The right side of a mower's lift-off rain shell, 300 a year. Origin on the floor under the cutter; x aft, y right, z up.

- The deck's top is at z 132, its edge at y 268, with 5 mm pins at x ±110, y 256.
- Gearboxes at x ±235 poke out through the side: radius 62 round z 140 and z 174, with screw columns to 65. Foam of 71 mm radius round them wants 3 mm of squeeze. The shell lifts straight up.
- The shell's profile (x, z): (-346, 132), (-383, 240), (-252, 350), (289, 350), (353, 219), (353, 132). The roof rolls over the corner at (-383, 240) with an outer radius of 19.5 mm.
- Grille and rear panel end at y 243, the roof's top at y 151; on the slopes at both ends the panels' edge runs from y 151 at z 350 to y 243 at z 256. Each has a 23 mm inward flange, except from z 256 down to z 219. Their M5 holes lie 15 mm inside the profile: roof at x -207, -92, 78, 238; rear at z 193, 159; grille 24 and 44 mm down from (-376, 219).
- Tyres start at y 300.

Everything meets here, so the side carries the studs and the other panels hang on it. It is 1.5 mm DC01, laser cut and folded.

The wall stands upright at y 268, over the deck's edge and 32 mm from the tyres. At z 260 it leans in at 45 degrees and meets the roof at y 178. That crease stiffens a long flat sheet.

Rims 25 mm wide, 27 on the roof and 20 to 24 at the shoulder's sloping ends, turn inward round the profile, and flanges 23 mm deep turn in again to lie against the panels' flanges. Eight 5 mm holes take clinched studs, so no screw shows outside.

Unsealed, the side lets rain in. The six corners between the rims are slots up to 1 mm wide, which open further at the folds, to 2.5 mm at the nose, the edges without flanges leave 0.5 mm to the panels, and the sharp corner at the nose stands 3 mm above the roof's roll, with a gap of 2 mm under it. So polyurethane sealer fills all of these once the panels are bolted on. The flanges are bedded in it before they are drawn together, because the folds leave a groove over each joint, and rain that stands there would creep between dry flanges. The slots and edges are taped outside, and a bead 8 mm wide is pressed in from inside, which laps the widest slot by over 2.5 mm to each side. At the nose the sealer is pushed right through the gap and smoothed outside into a slope from the roof's roll up to the corner. It cures for two days before the shell may get wet, and a panel that is changed later has to be cut free.

The arches have a radius of 68 mm, which squeezes the foam by 3 mm and clears the screw columns by 3. They are open at the bottom, so the shell lifts off past the gearboxes.

Between the arches a 20 mm foot rests on the deck, with 6 mm holes over the pins.

The part in CadQuery (millimetres):

```python
"""Right side."""

import math
import cadquery as cq


def sin(degrees):
    return math.sin(math.radians(degrees))


def cos(degrees):
    return math.cos(math.radians(degrees))


def tan(degrees):
    return math.tan(math.radians(degrees))


SIDES = (-1, 1)
AXLE_X = 235
AXLE_Z = 140
SKIN = 1.5  # sheet thickness, and the inner radius of its bends
SEAM, CORNER_RELIEF = 0.25, 0.5  # each free edge stands back so far from its neighbour; two bends, from their corner
DECK_Z, CHIN_Z, KINK_Z, CREASE_Z, PANEL_TOP_Z, ROOF_Z = 132, 240, 256, 260, 293, 350
SIDE_Y, RIM_Y, ROOF_Y = 268, 243, 151  # half widths: over the sides, between their rims, of the roof
SHOULDER_Y, CREASE_R = SIDE_Y - (ROOF_Z - CREASE_Z), 3.2  # the sides lean in at 45 degrees, between two long bends of this inner radius
ROOF_FRONT_X, ROOF_REAR_X, TAIL_X = -252, 289, 353
NOSE_SLOPE, GRILLE_LEAN, TAIL_SLOPE = 40, 19, 64
CHIN = 22
ARCH_R, ARCH_RISE = 68, 34  # the arches are centred above the axles
FLANGE, FLANGE_TAPER, SEAM_LINE = 23, 18, 15  # inner flanges: depth, taper of their ends, and the studs' line, which leaves room for a nut driver
FOOT, FOOT_LINE = 20, 12  # the flanges on the deck, and their holes
SIDE_FOOT_X = 110
PIN_HOLE = 6


def nose_x(z):
    return ROOF_FRONT_X - (ROOF_Z - z) / tan(NOSE_SLOPE)


def tail_x(z):
    return ROOF_REAR_X + (ROOF_Z - z) / tan(TAIL_SLOPE)


ROOF_FRONT, ROOF_REAR = (ROOF_FRONT_X, ROOF_Z), (ROOF_REAR_X, ROOF_Z)
CREASE_FRONT, KINK_FRONT, NOSE = [(nose_x(z), z) for z in (CREASE_Z, KINK_Z, CHIN_Z)]
CREASE_REAR, KINK_REAR = [(tail_x(z), z) for z in (CREASE_Z, KINK_Z)]
GRILLE_TOP = (NOSE[0] + CHIN * sin(GRILLE_LEAN), CHIN_Z - CHIN * cos(GRILLE_LEAN))
FRONT_X = NOSE[0] + (CHIN_Z - DECK_Z) * tan(GRILLE_LEAN)
FRONT_FOOT, TAIL_FOOT = (FRONT_X, DECK_Z), (TAIL_X, DECK_Z)
TAIL = (TAIL_X, ROOF_Z - (TAIL_X - ROOF_REAR_X) * tan(TAIL_SLOPE))
GRILLE_NORMAL = cq.Vector(-cos(GRILLE_LEAN), 0, -sin(GRILLE_LEAN))
SIDE_FEET = [cq.Vector(a * SIDE_FOOT_X, SIDE_Y - FOOT_LINE, DECK_Z) for a in SIDES]


def at(corner, y):
    """A corner of the side view, y from the middle."""
    return cq.Vector(corner[0], y, corner[1])


def outward(wall):
    """The outer normal of a wall whose corners run anticlockwise."""
    return sum((a.cross(b) for a, b in zip(wall, wall[1:] + wall[:1])), cq.Vector()).normalized()


def flange(wall, edge, depth=FLANGE, taper=FLANGE_TAPER):
    """A wall that is folded square inward from one edge of another."""
    a, b = wall[edge], wall[(edge + 1) % len(wall)]
    way, along = outward(wall) * -1, (b - a).normalized()
    return [b, a, a + way * depth + along * taper, b + way * depth - along * taper]


def fold(walls, t, back=0, radii=None):
    """Folded sheet: walls are outer faces drawn to their sharp corners. Each wall is bent from the first one that shares
    an edge with it, at an inner radius of t (or radii[its number]); other shared edges are open corner seams."""
    normals = [outward(w) for w in walls]
    edges = [list(zip(w, w[1:] + w[:1])) for w in walls]
    inset, bends = [[back] * len(w) for w in walls], {}
    for k in range(len(walls)):
        for j in range(k):
            for m, (a, b) in enumerate(edges[j]):
                for n, (c, d) in enumerate(edges[k]):
                    if (a - d).Length + (b - c).Length > 1e-3:
                        continue
                    angle, r = math.degrees(normals[j].getAngle(normals[k])), (radii or {}).get(k, t)
                    if k in bends:
                        inset[j][m] = inset[k][n] = t * tan(angle / 2) + 2 * back
                    else:
                        reach = r + t if normals[j].cross(normals[k]).dot(b - a) > 0 else -r
                        inset[j][m] = inset[k][n] = abs(reach) * tan(angle / 2)
                        bends[k] = (j, m, n, angle, reach)
    sheet, flats = cq.Workplane(), []
    for wall, normal, sides, steps in zip(walls, normals, edges, inset):
        ways, flat = [(b - a).normalized() for a, b in sides], []
        for i, corner in enumerate(wall):
            turn = ways[i - 1].cross(ways[i]).dot(normal)
            flat.append(corner + (ways[i] * steps[i - 1] - ways[i - 1] * steps[i]) * (1 / turn))
        flats.append(flat)
        outline = cq.Wire.makePolygon(flat, close=True)
        sheet = sheet.union(cq.Workplane(obj=cq.Solid.extrudeLinear(outline, [], normal * -t)), clean=False)
    bent = {(j, m) for j, m, *_ in bends.values()}
    for k, (j, m, n, angle, reach) in bends.items():
        a, b = flats[j][m], flats[j][(m + 1) % len(flats[j])]
        along = (b - a).normalized()
        ends = sorted((flats[k][i % len(flats[k])] - a).dot(along) for i in (n, n + 1))
        relief = [CORNER_RELIEF * ((j, (m + i) % len(flats[j])) in bent) for i in SIDES]
        start, end = max(relief[0], ends[0]), min((b - a).Length - relief[1], ends[1])
        p, q, inward = a + along * start, a + along * end, normals[j] * -t
        section = cq.Wire.makePolygon([p, q, q + inward, p + inward], close=True)
        centre = a - normals[j] * reach
        axis = normals[j].cross(normals[k]).normalized()
        sheet = sheet.union(cq.Workplane(obj=cq.Solid.revolve(section, [], angle, centre, centre + axis)))
    return sheet


def pierce(body, places, way, d, depth):
    """Round holes along way that reach depth to each side of their places."""
    for place in places:
        body = body.cut(cq.Workplane(obj=cq.Solid.makeCylinder(d / 2, 2 * depth, place - way * depth, way)))
    return body


def seam_studs():
    """The studs between the side and each panel, on the face where the flanges meet."""
    seams = [(ROOF_FRONT, ROOF_REAR, ROOF_Y, cq.Vector(0, 0, 1), (45, 160, 330, 490)),
             (TAIL, TAIL_FOOT, RIM_Y, cq.Vector(1, 0, 0), (26, 60)),
             (GRILLE_TOP, FRONT_FOOT, RIM_Y, GRILLE_NORMAL, (24, 44))]
    return [at(a, y) + (at(b, 0) - at(a, 0)).normalized() * s - normal * SEAM_LINE
            for a, b, y, normal, steps in seams for s in steps]


gap = ARCH_R - 10  # the flange between the arches is trimmed with them
arches = [at(c, SIDE_Y) for x in (AXLE_X, -AXLE_X) for c in ((x + gap, DECK_Z), (x + gap, AXLE_Z), (x - gap, AXLE_Z), (x - gap, DECK_Z))]
upright = [*(at(c, SIDE_Y) for c in (CREASE_FRONT, CREASE_REAR, TAIL, TAIL_FOOT)), *arches, at(FRONT_FOOT, SIDE_Y), at(NOSE, SIDE_Y)]
shoulder = [at(CREASE_REAR, SIDE_Y), at(CREASE_FRONT, SIDE_Y), at(ROOF_FRONT, SHOULDER_Y), at(ROOF_REAR, SHOULDER_Y)]
outer = [at(TAIL_FOOT, SIDE_Y), at(TAIL, SIDE_Y), shoulder[0], shoulder[3], shoulder[2], shoulder[1], at(NOSE, SIDE_Y), at(FRONT_FOOT, SIDE_Y)]
inner = [at(TAIL_FOOT, RIM_Y), at(TAIL, RIM_Y), at(KINK_REAR, RIM_Y), at(ROOF_REAR, ROOF_Y), at(ROOF_FRONT, ROOF_Y), at(KINK_FRONT, RIM_Y), at(NOSE, RIM_Y), at(FRONT_FOOT, RIM_Y)]
rims = [[outer[i], outer[i + 1], inner[i + 1], inner[i]] for i in range(7)]  # sealer fills the open corners between them
returns = [flange(rims[i], 2) for i in (0, 2, 3, 4, 6)]

side = fold([upright, shoulder, *rims, *returns, flange(upright, 7, FOOT, 0)], SKIN, SEAM, radii={1: CREASE_R, 5: CREASE_R})
side = side.cut(
    cq.Workplane("XZ", origin=(0, SIDE_Y, 0))
    .pushPoints([(a * AXLE_X, AXLE_Z) for a in SIDES])
    .slot2D(2 * ARCH_RISE + 2 * ARCH_R, 2 * ARCH_R, 90)
    .extrude(FOOT + SKIN)
)
side = pierce(side, seam_studs(), cq.Vector(0, 1, 0), 5, 2 * SKIN)  # for M5 clinch studs
side = pierce(side, SIDE_FEET, cq.Vector(0, 0, 1), PIN_HOLE, 2 * SKIN)

result = side
```
